The moving end of an energy chain has to be carried beside a travelling housing. Take the far edge of the housing's 25 mm thick foot plate as datum. The foot has two M6 threads, 10 and 38 mm inboard of that edge, and the housing's wall begins 55 mm inboard. The chain's end bracket is 54 mm wide and is held by two M5 screws, 33 and 53 mm outboard of the edge, in line with the M6 threads. Its seat must lie 25 mm above the foot's top. Hose and cables may pull with 50 N in any direction as the slide moves at 150 mm/s. Coolant drips on it. The yearly need is 12.

The chain's seat is 25 mm above the foot, so a plain bar 25 mm thick bridges the height by itself, with no bend or weld. I saw it from 30 × 25 mm S235 flat bar, then drill and tap it in a jig. For twelve pieces nothing is simpler.

It is 117 mm long. Inboard it stops 8 mm short of the housing's wall; outboard it ends 70 mm past the foot, flush with the chain bracket's edge. Two plain 6.6 mm holes take the M6 screws down into the foot, and two M5 threads, 11 mm deep, take the bracket.

Strength is no concern. A pull of 50 N, 53 mm out from the nearer M6 hole, gives 2.7 N m there, and on the 23.4 × 25 mm left beside the hole that is 1.1 MPa. The bar is tumbled to take off its burrs, then blackened.

The model, in FreeCAD:

```python
"""Chain arm.

y runs outboard from the middle of the slide: the foot's far edge, the brief's datum, lies at y = 172.
z = 0 is the foot's top, and x = 0 the middle of the bar's width.
"""

import FreeCAD as App
import Part
from FreeCAD import Vector

NZ = Vector(0, 0, -1)
COARSE = {3: 0.5, 4: 0.7, 5: 0.8, 6: 1, 8: 1.25, 10: 1.5, 12: 1.75}
CLEARANCE = {3: 3.4, 4: 4.5, 5: 5.5, 6: 6.6, 8: 9, 10: 11, 12: 13.5}
POINT = 0.3  # a drill's point, in diameters
BED_T = 20
CHAIN_Y, CHAIN_R = 215, 60  # energy chain on the far side
CHAIN_BOLTS = 20
CHAIN_ARM_W, CHAIN_ARM_Y, CHAIN_ARM_BOLTS_Y = 30, (125, 242), (134, 162)
FOOT_Z = 90
FOOT_T = 25
FLOOR_Z = FOOT_Z + FOOT_T


def clear(m, place, depth):
    return [Part.makeCylinder(CLEARANCE[m] / 2, depth, place, NZ)]


def tapped(m, place, depth):
    pitch = COARSE[m]
    core = round(m - pitch + 0.001, 1)
    run_out = 2.5 * pitch
    return [
        Part.makeCylinder(m / 2, depth, place, NZ),
        Part.makeCylinder(core / 2, run_out, place + NZ * depth, NZ),
        Part.makeCone(core / 2, 0, POINT * core, place + NZ * (depth + run_out), NZ),
    ]


def both(half):
    return (-half, half)


MOVING_END_BOLTS_Y = [CHAIN_Y + y for y in both(CHAIN_BOLTS / 2)]
CHAIN_ARM_T = BED_T + 2 * CHAIN_R - FLOOR_Z

CHAIN_ARM_HOLES = []
for y in CHAIN_ARM_BOLTS_Y:
    CHAIN_ARM_HOLES += clear(6, Vector(0, y, CHAIN_ARM_T), CHAIN_ARM_T)
for y in MOVING_END_BOLTS_Y:
    CHAIN_ARM_HOLES += tapped(5, Vector(0, y, CHAIN_ARM_T), 11)

part = Part.makeBox(CHAIN_ARM_W, CHAIN_ARM_Y[1] - CHAIN_ARM_Y[0], CHAIN_ARM_T, Vector(-CHAIN_ARM_W / 2, CHAIN_ARM_Y[0], 0))
part = part.cut(CHAIN_ARM_HOLES)

result = part
Part.show(result)
```
